A position sensor beside an air cylinder's rod is held by this part, at the end of a steel arm. Distances run forward from the cylinder's front face. The arm is a strip 6 mm thick and 75 mm high, which ends at 82 mm; its outer face lies 55.5 mm from the rod's axis and is free to join to. The sensor is an M18 x 1 barrel pointing squarely at the rod, at mid-height and 103.5 mm forward. It is threaded from 25 to 79 mm from the axis, and its two nuts sit on washers 28 mm across. Workpieces wider than the arm may stand at 142 mm, and nothing may reach them. The load is about 70 g. Yearly need is 400, for use among chips and dust.

A flat plate is enough here, since the sensor's own two nuts set its distance from the rod. I use 6 mm S235, the same thickness as the arm, so the two weld evenly.

The plate starts at 77 mm and overlaps the arm by 5 mm, with a fillet along each edge of the lap. A 5 mm fillet at the arm's end reaches to 87 mm, and the sensor's washer begins at 89.5 mm, so the washer still lies flat.

The hole is 18.5 mm, an easy fit for the M18 barrel. With a length of 62 mm the plate ends at 139 mm, 3 mm short of the workpieces. It is 75 mm high like the arm, and its corners are rounded to 2 mm.

Outline and hole are laser cut together, which fixes the hole's place from the welded edge. Paint follows welding.

The part in FreeCAD (millimetres):

```python
"""Sensor plate. Its welded edge is x = 0, 77 mm forward of the cylinder's front face, and x runs forward; y = 0 is mid-height, and the face on z = 0 lies on the arm."""

import FreeCAD as App
import Part
from FreeCAD import Vector

CAP_SQUARE = 75
BRACKET_HEIGHT = CAP_SQUARE
ANGLE_LEG = 37
FLAT_THICK, FLAT_CORNER, LAP = 6, 2, 5
LINK_LENGTH, SENSOR_PLATE_LENGTH = 50, 62
LINK_AT = ANGLE_LEG - LAP
SENSOR_PLATE_AT = LINK_AT + LINK_LENGTH - LAP
SENSOR_AT = 103.5  # the sensor's axis, forward from the cylinder's front face
SENSOR_HOLE_D = 18.5

plate = Part.makeBox(SENSOR_PLATE_LENGTH, BRACKET_HEIGHT, FLAT_THICK, Vector(0, -BRACKET_HEIGHT / 2, 0))
corners = [e for e in plate.Edges if e.BoundBox.ZLength > FLAT_THICK / 2]
plate = plate.makeFillet(FLAT_CORNER, corners)

hole = Part.makeCylinder(SENSOR_HOLE_D / 2, FLAT_THICK + 2, Vector(SENSOR_AT - SENSOR_PLATE_AT, 0, -1))
result = plate.cut(hole)
Part.show(result)
```
